A 36 mm tool hose starts at the turret of a robot and must lie safely behind and beside it before it climbs the arm. Design its support. Datum: the turret's turning axis at floor level, x forward, y left, z up.

The turret is round, radius 143, with a lobe back to x −197 between y −44 and 116, and a boss of radius 16 at x −194, y −50, that rises to z 354. It offers M10 threads in two places: a vertical face at y −157, at x ±60, z 294; and two ledges at z 322, at x −206, y −86 and x −209, y 70.

The hose gland, thread 40, points rearward at y 145, z 286. From there the hose swings round the back, its outside reaching x −400, and runs forward at y −100 to −160, just above z 325. Ahead of it a 21 mm conduit dips to z 339 at x 134, y −146.

The tray turns with the turret at up to 147°/s. Stay above z 200, where the fixed base stands. Hands will rest on it, in spray mist. 300 a year.

The hose needs a shelf along the turret's right side and, at the back, an upright face for its gland. One sheet of 3 mm S355 does both with two downward bends, and 300 a year suits laser and brake.

The deck is L-shaped with its top at z 325. Its inner edge follows the turret, with a 146 mm radius round the waist. At the back it stands at x −221, clear of the boss, and steps forward to x −199 behind the lobe, where it covers the ledge. The rear strip reaches x −304, and the right one x 188, under the conduit.

Along the right side a skirt drops 63 mm. It stiffens the long edge and takes the two screws in the vertical face. The other two screws go down through the deck into the ledges, so the tray is held in two planes.

At the rear a 60 mm wide tab bends down from the inner edge, with a 40.5 mm hole for the gland. The hose thus starts under the deck, and comes up round the rear edge in a free loop that stands out nearly 100 mm. Bends have a 3 mm inside radius. The edges are broken on the mill from both sides, since hands and hose touch them.

At x −48 the hose's axis lies only 2 mm inside the outer edge, so a plain deck would let it slip off. A loose strap 25 mm wide, which comes with the tray, holds the hose and still lets it slide. It goes through two slots of 28 x 5 at x −120: one in the deck at y −115, one in the skirt at z 305. Square corners would stay pointed when their edges are broken, on a part that turns and on which hands rest. The two rear ones of the deck and the two lower ones of the skirt therefore have a radius of 10.

CAD program (CadQuery, mm):

```python
"""Hose tray."""

import cadquery as cq

CLEAR = {3: 3.4, 4: 4.5, 5: 5.5, 6: 6.6, 8: 9, 10: 11, 12: 13.5, 16: 17.5}
SHEET = 3.04
WAIST_R = 143
LOBE_X = -197
TRAY_Z, TRAY_Y, TRAY_SCREW_X, TRAY_SCREW_Z, TRAY_BEND = 325, -160, 60, 294, 3
TRAY_BACK, TRAY_FRONT, TRAY_SKIRT_X, TRAY_SKIRT_Z, TRAY_FAR, TRAY_INNER = -304, 188, -184, 262, 175, -221
TAB_W, HOSE_START, TRAY_LEDGES = 60, (TRAY_FAR - 30, 286), [(-206, -86), (-209, 70)]
TAB_X = TRAY_INNER + TRAY_BEND
HOSE_GLAND_D = 40
STRAP_SLOT, STRAP_X, STRAP_Y, STRAP_Z = (28, 5), -120, -115, 305  # for a loose strap 25 wide
CORNER_R = 10

TRAY_EDGE = TRAY_Y + SHEET + TRAY_BEND
TRAY_DECK = [(TRAY_BACK, TRAY_EDGE), (TRAY_FRONT, TRAY_EDGE), (TRAY_FRONT, TRAY_EDGE + 4), (100, -68), (TRAY_INNER, -68), (TRAY_INNER, -28), (LOBE_X - 2, -6), (LOBE_X - 2, 86),
             (TRAY_INNER, 108), (TRAY_INNER, TRAY_FAR), (TRAY_BACK, TRAY_FAR)]
TRAY_EYE = WAIST_R + 3

under, outer = TRAY_Z - SHEET, TRAY_BEND + SHEET

deck = (
    cq.Workplane("XY", origin=(0, 0, under))
    .polyline(TRAY_DECK).close()
    .pushPoints(TRAY_LEDGES).circle(CLEAR[10] / 2)
    .extrude(SHEET)
    .edges("|Z").edges("<X").fillet(CORNER_R)  # rear corners of the deck
    .cut(cq.Workplane("XY", origin=(0, 0, under)).circle(TRAY_EYE).extrude(SHEET))
)

skirt = (
    cq.Workplane("YZ", origin=(TRAY_SKIRT_X, 0, 0))
    .moveTo(TRAY_EDGE + 1, TRAY_Z)
    .lineTo(TRAY_EDGE, TRAY_Z)
    .tangentArcPoint((TRAY_Y, TRAY_Z - outer), relative=False)
    .lineTo(TRAY_Y, TRAY_SKIRT_Z)
    .lineTo(TRAY_Y + SHEET, TRAY_SKIRT_Z)
    .lineTo(TRAY_Y + SHEET, under - TRAY_BEND)
    .tangentArcPoint((TRAY_EDGE, under), relative=False)
    .lineTo(TRAY_EDGE + 1, under)
    .close()
    .extrude(TRAY_FRONT - TRAY_SKIRT_X)
    .edges("|Y").edges("<Z").fillet(CORNER_R)  # lower corners of the skirt
)

# tab for the hose gland
tab = (
    cq.Workplane("XZ", origin=(0, TRAY_FAR, 0))
    .moveTo(TRAY_INNER - 1, TRAY_Z)
    .lineTo(TRAY_INNER, TRAY_Z)
    .tangentArcPoint((TAB_X + SHEET, TRAY_Z - outer), relative=False)
    .lineTo(TAB_X + SHEET, HOSE_START[1])
    .lineTo(TAB_X, HOSE_START[1])
    .lineTo(TAB_X, under - TRAY_BEND)
    .tangentArcPoint((TRAY_INNER, under), relative=False)
    .lineTo(TRAY_INNER - 1, under)
    .close()
    .extrude(TAB_W)
)
tab_end = cq.Workplane("YZ", origin=(TAB_X, *HOSE_START)).circle(TAB_W / 2).extrude(SHEET)
gland_hole = cq.Workplane("YZ", origin=(TAB_X - 1, *HOSE_START)).circle((HOSE_GLAND_D + 0.5) / 2).extrude(6)

screw_holes = (
    cq.Workplane("XZ", origin=(0, TRAY_Y, 0))
    .pushPoints([(s * TRAY_SCREW_X, TRAY_SCREW_Z) for s in (-1, 1)])
    .circle(CLEAR[10] / 2)
    .extrude(5, both=True)
)

# slots for the hose's strap, in deck and skirt
deck_slot = cq.Workplane("XY", origin=(STRAP_X, STRAP_Y, TRAY_Z)).slot2D(*STRAP_SLOT).extrude(5, both=True)
skirt_slot = cq.Workplane("XZ", origin=(STRAP_X, TRAY_Y, STRAP_Z)).slot2D(*STRAP_SLOT).extrude(5, both=True)

result = (
    deck.union(skirt)
    .union(tab)
    .union(tab_end)
    .cut(gland_hole)
    .cut(screw_holes)
    .cut(deck_slot)
    .cut(skirt_slot)
)
```
